Part wanted: the turning outer ring of a robot joint's crossed roller bearing, which is also the joint gear's housing. Heights are from the link face.

- A gear flange lies between link and ring, up to 2.4 mm. Its 58.5 mm socket, floor at 0.8 mm, must be centred by your ring, and grease must not leak there.
- On 64 mm: eight M3 link bolts right through, every 45° from 0°; M2 screws reaching 6.1 mm height at 22.5° + 90° steps; a 2 mm dowel reaching 5.4 mm at 67.5°.
- The link locates on 70 h7.
- Forty 3 × 2.9 mm crossed rollers on a 52 mm circle, at 6.4 mm. The inner ring, 51.4 mm across, enters from the rear, and the rollers then go in through a hole in it.
- A 48 × 52 × 2.5 mm lip seal runs between 9.3 and 12.5 mm.
- A fixed 49 mm pilot stands inside the front and must end 2 mm proud, at 17.5 mm.

It carries 37 N m tilt and 270 N each way. 5,000 yearly.

Raceway and housing in one piece save a joint and its length, so the whole ring is 100Cr6: forged, turned, drilled and induction hardened at the raceway. Raceway, spigot and flange face are ground in one holding, so the gear flange runs true to the bearing. No wheel can grind a sharp corner between spigot and face, and the flange's edge clears a radius of only 0.15 mm there. So a relief, 0.2 mm deep and 0.55 mm wide in both surfaces, is turned into that corner first. It leaves 0.65 mm of the spigot's length to centre the flange.

The V raceway has 52.6 mm lands. A 52 mm seal can therefore be pressed in from the rear, past the raceway, up to a lip at 12.3 mm. The lip's 49.4 mm bore shields the seal and clears the fixed pilot by 0.2 mm. Between the bottom of the V and the bolt holes 2.1 mm of steel remains.

A 58.49 mm spigot centres the flange with 0.01 to 0.04 mm of play (H6/g5) and stops 0.1 mm short of the socket's floor, so the flange seats on its face. A groove in the spigot's end, 0.65 mm deep, squeezes a 1 mm O-ring by a quarter. The front face at 15.5 mm leaves the pilot 2 mm proud.

CAD program (CadQuery, mm):

```python
"""Outer ring."""

import math
import cadquery as cq

OUTSIDE_D = 70  # size 14 hat unit interface: pilot 70 h7
FLANGE_Z = 2.4  # the seam between gear flange and outer ring
RING_Z = 15.5  # front of the outer ring
BOLTS, BOLT_CIRCLE, BOLT_D = 8, 64, 3.5  # size 14 hat unit interface: M3 through bolts
EDGE, LEAD_IN = 0.15, 0.3
PILOT_PLAY = 0.01  # the spigot's least play in the socket, H6/g5
DRILL_POINT = 118
M2 = (2, 0.4)
DIAPHRAGM_Z = 0.8  # the floor of the gear flange's socket
SOCKET_D, SOCKET_GAP = 58.5, 0.1  # it centres the gear flange on the outer ring's spigot, whose end stays clear of its floor
CORNER_RELIEF_R, CORNER_RELIEF_DEPTH = 0.4, 0.2  # turned into both spigot and flange face where they meet, so that the grinding wheel runs out
FLANGE_SCREWS, FLANGE_SCREW_ANGLE = 4, 22.5  # between the bolts; they keep the set together until it is bolted in
FLANGE_DOWELS, FLANGE_DOWEL_ANGLE = 1, 67.5  # it only clocks the flange, and goes in when that is seated
ROLLER_D = 3
ROLLER_CIRCLE, ROLLER_Z = 52, 6.4  # the outer raceway's land lets the lip seal pass
RING_GAP, RELIEF = 0.6, 0.8  # between the rings' lands; width of the groove at the bottom of each V
VEE = ROLLER_D / math.sqrt(2)  # from the rollers' middle to the apex of each V
OUTER_BORE = ROLLER_CIRCLE + RING_GAP
OUTER_REAR_Z = DIAPHRAGM_Z + SOCKET_GAP
LIP_BORE = 49.4
DOWEL_D = 2
DOWEL_DEPTH = 3.4
FLANGE_THREAD_DEPTH, FLANGE_DRILL_DEPTH = 4.5, 5.5
SEAL_D = 52
SEAL_WIDTH = 2.5
SEAL_Z = 9.8
SEAL_LEAD, SEAL_SEAT_R = 0.9, 0.4  # length of the lead-in cones on shaft and housing; the seat's corner
FLANGE_GROOVE_D, FLANGE_GROOVE_WIDTH, FLANGE_GROOVE_DEPTH = 57, 1.5, 0.65  # in the end of the outer ring's spigot


def tan(degrees):
    return math.tan(math.radians(degrees))


def raceway(land_d, side):
    """One V with its relief, from the rear to the front, as (radius, z): side 1 in the outer ring, -1 in the inner."""
    apex = ROLLER_CIRCLE / 2 + side * VEE
    mouth, foot = abs(apex - land_d / 2), apex - side * RELIEF / 2
    rear = [(land_d / 2, -mouth), (foot, -RELIEF / 2), (apex, -RELIEF / 2)]
    return [(r, ROLLER_Z + z) for r, z in rear] + [(r, ROLLER_Z - z) for r, z in reversed(rear)]


def blind_hole(d, depth):
    """A drilled hole up from z = 0, with its entry chamfer and the drill's point."""
    point = d / 2 / tan(DRILL_POINT / 2)
    return (
        cq.Workplane("XZ")
        .polyline([(0, 0), (0, depth + point), (d / 2, depth), (d / 2, LEAD_IN), (d / 2 + LEAD_IN, 0)])
        .close()
        .revolve(360, (0, 0, 0), (0, 1, 0))
    )


def tapped_hole(thread, depth, drill_depth):
    """A blind thread up from z = 0, with its entry chamfer and the drilled end above it."""
    major, core = thread[0] / 2, (thread[0] - thread[1]) / 2
    return (
        cq.Workplane("XZ")
        .polyline([(0, 0), (0, drill_depth + core / tan(DRILL_POINT / 2)), (core, drill_depth), (core, depth),
                   (major, depth), (major, LEAD_IN), (major + LEAD_IN, 0)])
        .close()
        .revolve(360, (0, 0, 0), (0, 1, 0))
    )


def on_flange(hole, count, angle):
    """Copies of a hole on the bolt circle, in the face towards the gear flange."""
    return (
        cq.Workplane("XY", origin=(0, 0, FLANGE_Z))
        .polarArray(BOLT_CIRCLE / 2, angle, 360, count)
        .eachpoint(lambda loc: hole.val().moved(loc), True)
    )


spigot_r, seat_z = (SOCKET_D - PILOT_PLAY) / 2, SEAL_Z + SEAL_WIDTH
groove_r, groove_z = FLANGE_GROOVE_D / 2, OUTER_REAR_Z + FLANGE_GROOVE_DEPTH

ring = (
    cq.Workplane("XZ")
    .polyline([
        (OUTER_BORE / 2, OUTER_REAR_Z + LEAD_IN), (OUTER_BORE / 2 + LEAD_IN, OUTER_REAR_Z),
        (groove_r - FLANGE_GROOVE_WIDTH, OUTER_REAR_Z), (groove_r - FLANGE_GROOVE_WIDTH, groove_z),
        (groove_r, groove_z), (groove_r, OUTER_REAR_Z),
        (spigot_r - LEAD_IN, OUTER_REAR_Z), (spigot_r, OUTER_REAR_Z + LEAD_IN), (spigot_r, FLANGE_Z),
        (OUTSIDE_D / 2 - EDGE, FLANGE_Z), (OUTSIDE_D / 2, FLANGE_Z + EDGE),
        (OUTSIDE_D / 2, RING_Z - EDGE), (OUTSIDE_D / 2 - EDGE, RING_Z),
        (LIP_BORE / 2 + LEAD_IN, RING_Z), (LIP_BORE / 2, RING_Z - LEAD_IN),
        (LIP_BORE / 2, seat_z), (SEAL_D / 2 - SEAL_SEAT_R, seat_z),
    ])
    .tangentArcPoint((SEAL_SEAT_R, -SEAL_SEAT_R))
    .polyline([(SEAL_D / 2, SEAL_Z), (OUTER_BORE / 2, SEAL_Z - SEAL_LEAD), *reversed(raceway(OUTER_BORE, 1))],
              includeCurrent=True)
    .close()
    .revolve(360, (0, 0, 0), (0, 1, 0))
)

corner_relief = (
    cq.Workplane("XZ")
    .moveTo(spigot_r + CORNER_RELIEF_R - CORNER_RELIEF_DEPTH, FLANGE_Z - CORNER_RELIEF_R + CORNER_RELIEF_DEPTH)
    .circle(CORNER_RELIEF_R)
    .revolve(360, (0, 0, 0), (0, 1, 0))
)
ring = ring.cut(corner_relief)

bolt_holes = (
    cq.Workplane("XY")
    .polarArray(BOLT_CIRCLE / 2, 0, 360, BOLTS)
    .circle(BOLT_D / 2)
    .extrude(RING_Z + 1)
)
ring = ring.cut(bolt_holes)

thread = tapped_hole(M2, FLANGE_THREAD_DEPTH, FLANGE_DRILL_DEPTH)
ring = ring.cut(on_flange(thread, FLANGE_SCREWS, FLANGE_SCREW_ANGLE))
dowel_hole = blind_hole(DOWEL_D, DOWEL_DEPTH)
ring = ring.cut(on_flange(dowel_hole, FLANGE_DOWELS, FLANGE_DOWEL_ANGLE))

result = ring
```
